- Plain bearing in which a door lever's shaft swings 45 degrees either way, 200,000 times, in steamy rooms.
- Datum: shaft axis at the door's face, z outward.
- Housing: zinc, bore 17.4 mm at z 11.1, narrowing 1 degree a side down to z 0.2.
- Shaft: zinc, 15 mm at z 0, widening 0.6 degrees a side outward. Its 19 mm collar has its underside at z 11.9.
- A cover with a 20.9 mm hole surrounds the bearing from z 11.1 to 12 and must not be touched.
- A steel washer turns with the shaft, its face at z -0.1.
- Load: the hand presses at z 56, 9 N each time and 136 N at worst.
- 100,000 a year; no fasteners, no oiling after fitting.

Two zinc parts would gall, so the bush is acetal, injection moulded. The lever's tilt presses on opposite sides of its inner and outer halves, whose middles are 5.8 mm apart. The worst push gives 136 x 52.8 / 5.8 = 1,240 N on the outer half. Over 15 x 5.8 mm that is 14 MPa on average, which acetal bears for short spells.

The outside follows the housing's taper but is 0.05 mm larger, so it wedges when pressed home. Should one sit loose, the shaft's collar still shuts it in. The bore follows the shaft's taper with 0.2 mm of running play on the diameter. That leaves a wall of 0.9 to 1.0 mm.

A flange 20.5 mm across and 0.8 thick fills the gap under the collar and takes inward thrust. One side is cut flat at 9.6 mm from the axis: the moulding gate sits there, and its stub has 0.85 mm before the cover. The inner end stops at z 0.3, clear of the washer.

The model, in FreeCAD:

```python
"""Bush. Wedges into the housing's taper up to its flange; the shaft's collar shuts it in."""

import math

import FreeCAD as App
import Part
from FreeCAD import Vector

SEAT_DRAFT = 1
FINE_DRAFT = 0.6
PLAY = 0.1  # the bush stops this far short of the housing's inner end
ROSE_H = 12
COVER_T = 0.9
BEARING_Z = 0.2
BUSH_D, BUSH_GRIP, BUSH_FLANGE, BUSH_T = 17.4, 0.05, 20.5, 0.8
BUSH_PLAY, BUSH_FLAT = 0.2, 9.6  # running play on the diameter; a flat on the flange keeps the gate's vestige off the cover
PLATE_H = ROSE_H - COVER_T
JOURNAL_D = 15

end = BEARING_Z + PLAY
flange = Part.makeCylinder(BUSH_FLANGE / 2, BUSH_T, Vector(0, 0, PLATE_H)).cut(
    Part.makeBox(
        BUSH_FLANGE, 2 * BUSH_FLANGE, BUSH_T, Vector(BUSH_FLAT, -BUSH_FLANGE, PLATE_H)
    )
)
bore_r = (JOURNAL_D + BUSH_PLAY) / 2
bore = Part.makeCone(
    bore_r, bore_r + ROSE_H * math.tan(math.radians(FINE_DRAFT)), ROSE_H
)
seat_r = (BUSH_D + BUSH_GRIP) / 2
seat_h = PLATE_H - end
seat = Part.makeCone(
    seat_r - seat_h * math.tan(math.radians(SEAT_DRAFT)),
    seat_r,
    seat_h,
    Vector(0, 0, end),
)
bush = seat.fuse(flange).cut(bore).removeSplitter()

result = bush
Part.show(result)
```
